- The tread under the footplate of a child's walking exoskeleton, used indoors on smooth, wiped clinic floors.
- Datum: the ankle axis, seen from above.
- Footplate underside: 90 mm wide from 122 mm ahead to 36 mm behind, with front corners of 37 mm radius. It narrows to 46 mm at 64 mm behind and 38 mm at 106 mm behind, where it ends.
- From 100 mm ahead, the underside rises toward the toe by 18°.
- The plate has open pockets on this side, up to about 40 mm wide.
- Two M6 screws with 10.5 mm heads sit sunk in the plate, 99 mm behind and 7.5 mm to each side. They must stay within reach of a key.
- Load: 520 N, which passes over the front edge of the flat as the foot rolls off.
- 100 a year.

The foot must grip while it stands and while it rolls over the ball, so one piece of rubber covers the whole underside, including the sloping toe. A joint at the ball would lie just where the 520 N passes over.

A plain face isn't enough on a floor still wet from wiping: the water can't escape from under it, and the foot can slip. So the sole is of fine-ribbed sheet, 3 mm thick over ribs about 1 mm high, at a pitch of about 3 mm. The ribs run across the foot and face the floor, and the water escapes to both sides through the grooves between them.

It is cut flat from 3 mm sheet and glued on. Sheet of this thickness follows an 18° bend without being moulded to it. The flat blank is slightly longer than the plate's plan, to allow for the slope.

The outline matches the plate's edge all round, so that no lip can catch on the floor and no metal touches it. Round the toe the bent blank stands out beyond the plate, by up to 0.7 mm at the glued face and 1.4 mm at its lower edge. It is trimmed flush with the plate after gluing. The sheet also closes the plate's pockets against dirt.

Two 11.5 mm holes clear the 10.5 mm screw heads, so that the plate can be taken off without peeling the sole.

The model, in build123d:

```python
"""Sole."""

import math
from collections import namedtuple
from build123d import *

def paired(points):
    """Each point and its twin across the y axis."""
    return [(k * x, y) for x, y in points for k in ((1, -1) if x else (1,))]


FOOT_W = 90
TOE = 122
BALL = 100
HEEL = 61
SOLE_T = 3  # over the ribs
RIBS = (3, 1.5, 1)  # pitch, width of the grooves between them, height
ROCKER = (18, 5)  # from BALL to the toe, plate and sole rise by this angle, round this radius
POST_Y = 83
POST_FOOT = 23
SPUR = POST_Y + POST_FOOT
POST_BOLTS = paired([(7.5, POST_Y + 16)])
PITCH = {2: 0.4, 3: 0.5, 4: 0.7, 5: 0.8, 6: 1.0}
REAM_RUN, DRILL_POINT = 1, 0.3  # on the mill a blind reamed hole is drilled so much deeper; in a jig it ends in the drill's point
ON_FACE = (Align.CENTER, Align.CENTER, Align.MIN)
Blank = namedtuple("Blank", "flat t folds", defaults=((),))


def bore(*groups):
    """Drills, taps or reams the piece being built. A blind thread's pilot runs two pitches deeper."""
    for g in groups:
        with Locations(*[Plane(m, z_dir=g.way) for m in g.mouths]):
            Cylinder(g.d / 2, g.depth, align=ON_FACE, mode=Mode.SUBTRACT)
            if g.kind == "tap" and g.blind:
                Cylinder((g.d - PITCH[g.d]) / 2, g.depth + 2 * PITCH[g.d], align=ON_FACE, mode=Mode.SUBTRACT)
            if g.pointed:
                with Locations((0, 0, g.depth)):
                    Cone(g.d / 2, 0, DRILL_POINT * g.d, align=ON_FACE, mode=Mode.SUBTRACT)
            elif g.kind == "ream" and g.blind:
                Cylinder(round(g.d - 0.2, 1) / 2, g.depth + REAM_RUN, align=ON_FACE, mode=Mode.SUBTRACT)
            if g.recess:
                Cylinder(g.recess[0] / 2, g.recess[1], align=ON_FACE, mode=Mode.SUBTRACT)
            if g.sink:
                Cone(g.sink / 2, g.d / 2, (g.sink - g.d) / 2, align=ON_FACE, mode=Mode.SUBTRACT)


def slab(sketch, z0, z1, mode=Mode.ADD, plane=Plane.XY):
    extrude(plane.offset(z0) * sketch, z1 - z0, dir=plane.z_dir, mode=mode)


def outline(corners):
    """A closed outline through corners (x, y, radius)."""
    with BuildSketch(mode=Mode.PRIVATE) as sketch:
        Polygon(*[c[:2] for c in corners], align=None)
        for x, y, r in corners:
            if r:
                fillet(sketch.vertices().sort_by_distance((x, y, 0))[0], r)
    return sketch.sketch


def panel(x0, x1, y0, y1, r=0):
    return outline([(x0, y0, r), (x1, y0, r), (x1, y1, r), (x0, y1, r)])


def about_x(half):
    return [(x, -y, r) for x, y, r in half] + half[::-1]


def k_factor(radius, t):
    return 0.38 if radius <= t else 0.43 if radius <= 3 * t else 0.5


def allowance(angle, radius, t):
    return math.radians(abs(angle)) * (radius + k_factor(radius, t) * t)


def leg_places(blank):
    """Where each straight of the flat lies after folding."""
    places = [Location()]
    for x, angle, radius in blank.folds:
        z = blank.t + radius if angle > 0 else -radius
        places.append(places[-1] * Pos(x, 0, z) * Rot(0, -angle, 0) * Pos(-x - allowance(angle, radius, blank.t), 0, -z))
    return places


def folded(blank, *bores):
    """A flat blank, folded across its x axis and then drilled."""
    far = 2000
    starts = [-far] + [x + allowance(a, r, blank.t) for x, a, r in blank.folds]
    legs = [blank.flat & panel(a, b, -far, far) for a, b in zip(starts, [f[0] for f in blank.folds] + [far])]
    with BuildPart() as part:
        for leg, place, fold in zip(legs, leg_places(blank), [*blank.folds, None]):
            slab(leg, 0, blank.t, plane=Plane(place))
            if fold:
                x, angle, radius = fold
                across = [v.Y for v in leg.vertices() if abs(v.X - x) < 0.001]
                hinge = Axis((x, 0, blank.t + radius if angle > 0 else -radius), (0, -angle, 0))
                revolve(place * (Plane.YZ.offset(x) * panel(min(across), max(across), 0, blank.t)), hinge.located(place), abs(angle))
        bore(*bores)
    return part.part


FOOT = [(-TOE, FOOT_W / 2, 37), (36, FOOT_W / 2, 26), (HEEL + 3, 23, 20), (SPUR, 19, 5)]


def sole_blank():
    """x forward. It covers the whole plate and follows its rocker, so that the foot rolls off on rubber, about the ball, with 52 N m at the ankle"""
    arc, start = allowance(*ROCKER, SOLE_T), BALL - ROCKER[1] * math.tan(math.radians(ROCKER[0] / 2))
    tread = Rot(0, 0, 180) * outline(about_x(FOOT))
    heel, toe = (tread & panel(a, b, -FOOT_W, FOOT_W) for a, b in ((-2 * SPUR, start), (start, 2 * TOE)))
    half = max(v.Y for v in toe.vertices())
    with BuildSketch(mode=Mode.PRIVATE) as flat:
        add([heel, panel(start, start + arc, -half, half), Pos(arc, 0) * toe])
        with Locations(*[(-y, x) for x, y in POST_BOLTS]):
            Circle(5.75, mode=Mode.SUBTRACT)
    return Blank(flat.sketch, SOLE_T, [(start, *ROCKER)])


def make_sole():
    """Trimmed flush with the plate's edge after gluing. The ribs run across the foot and face the floor; one lies along the bend"""
    blank, (pitch, groove, high) = sole_blank(), RIBS
    middle = blank.folds[0][0] + allowance(*ROCKER, SOLE_T) / 2
    with BuildPart() as part:
        add(folded(blank))
        slab(Rot(0, 0, 180) * outline(about_x(FOOT)), -FOOT_W, FOOT_W, Mode.INTERSECT)
        for place, way, reach in zip(leg_places(blank), (-1, 1), (SPUR + BALL, TOE - BALL)):
            with BuildSketch(mode=Mode.PRIVATE) as grooves:
                with Locations(*[(middle + way * (k + 0.5) * pitch, 0) for k in range(math.ceil(reach / pitch))]):
                    Rectangle(groove, 2 * FOOT_W)
            slab(grooves.sketch, -high, high, Mode.SUBTRACT, Plane(place))
    return part.part


result = make_sole()
```
